A rope is tied round a threaded rod in an underwater vehicle's frame. This spacer covers the rod there and also sets the distance between two frame plates.

- It slides over an M8 rod with a 6.5 mm core and 450 MPa proof stress.
- It fills the 102 mm between an M8 washer (8.4 hole, 16 outside) and an M8 nut (13 across flats).
- The nut presses it endwise with 1,250 N.
- The rope can pull sideways with 420 N, 28.6 mm from the nut's end. The rod is held 6.6 mm beyond the washer's end and 13.4 mm beyond the nut's.
- Nothing may chafe the rope.
- Fresh and sea water. Eight a year.

The pull bends the rod with 420 x 42 x 80 / 122 = 11,600 N mm. The rod alone would see about 430 MPa, almost its whole proof stress, so the sleeve has to share the bending and not just fill the gap.

I saw it from hard-drawn 316 tube, 10 mm outside with a 0.8 mm wall. The 8.4 mm bore slides over the thread. Rod and sleeve together bring the sleeve's bending stress to about 174 MPa. The nut adds 1,250 / 23 = 54 MPa, and the tube stands 500.

The smooth outside keeps the rope off the thread. Tumbling takes the burrs off the sawn ends, and passivating cleans the steel for sea water. The length is the full 102 mm, as it sets the plates.

The part in CadQuery (millimetres):

```python
"""End sleeve."""

import cadquery as cq

SHEET = 10  # HDPE sheet of plates, hangers and saddles
PLATE_X = 225  # inner face of a side plate
ROD_WASHER_T, ROD_NUT_H = 1.6, 6.8
HANGER_X = 103  # inner face of a hanger
SLEEVE_D, SLEEVE_WALL = 10, 0.8  # 316 tube, hard as drawn: 500 MPa proof
NUT_X = PLATE_X - ROD_WASHER_T - ROD_NUT_H
SLEEVE_END_L = NUT_X - HANGER_X - SHEET - ROD_WASHER_T
length = SLEEVE_END_L

result = (
    cq.Workplane("XY")
    .circle(SLEEVE_D / 2)
    .circle(SLEEVE_D / 2 - SLEEVE_WALL)
    .extrude(length / 2, both=True)
)
```
